Please design the drum for a balance spring. The spring is a constant-force band, 50 mm wide, of three 0.2 mm leaves. Free, it coils to 48 mm. It pulls 15 N and has to grip the drum by itself.

The drum turns on a fixed 8 mm steel axle between two walls 148 mm apart. The band should leave it about 28.4 mm from the axle's centre and move 130 mm, less than one turn. A rotary damper sits against one end: 8 mm thick, 34 mm across, with two ears whose holes lie 21 mm either side of the axle and take 2.9 mm tapping screws. Its case turns with the drum. Nobody will oil the axle. Indoors, 75,000 strokes. One per instrument, 300 a year.

Acetal runs dry on a steel axle, so the drum needs no separate bush, and 300 a year are turned from rod without a mould.

The seat is 55 mm in diameter. The band wants to coil to 48 mm, so it grips the drum. One and a half layers of 0.6 mm bring the band out to the 28.4 mm asked for. The seat is 51 mm wide for the 50 mm band, between flanges 3 mm thick and 59 mm across. These stand 2 mm high and guide up to three layers.

The bore is 8.2 mm, a free fit on the axle over the full 57 mm. One end face has two 2.3 mm holes, 13 mm deep and 21 mm from the centre, so that the damper's case screws straight to the drum.

CAD program (CadQuery, mm):

```python
"""Drum. The damper's case is screwed to its -z face"""

from math import radians, tan
import cadquery as cq

DRILL_POINT = 140
DRUM_D = 55
DRUM_W = 57
DRUM_FLANGE_D = 59
AXLE_D = 8
DRUM_SEAT = 51
DAMPER_SCREWS = [(-21, 0), (21, 0)]
BOSS_HOLE = 2.3


def point_of(d):
    return d / 2 / tan(radians(DRILL_POINT / 2))


half, inner = DRUM_W / 2, DRUM_SEAT / 2
drum = (
    cq.Workplane("XY", origin=(0, 0, -half))
    .circle(DRUM_FLANGE_D / 2)
    .extrude(half - inner)
    .faces(">Z")
    .workplane()
    .circle(DRUM_D / 2)
    .extrude(DRUM_SEAT)
    .faces(">Z")
    .workplane()
    .circle(DRUM_FLANGE_D / 2)
    .extrude(half - inner)
    .faces(">Z")
    .workplane()
    .hole(AXLE_D + 0.2)
)

screw_hole = (
    cq.Workplane("XZ")
    .polyline([(0, 0), (BOSS_HOLE / 2, 0), (BOSS_HOLE / 2, 13), (0, 13 + point_of(BOSS_HOLE))])
    .close()
    .revolve(360, (0, 0), (0, 1))
)
for x, y in DAMPER_SCREWS:
    drum = drum.cut(screw_hole.translate((x, y, -half)))

result = drum
```
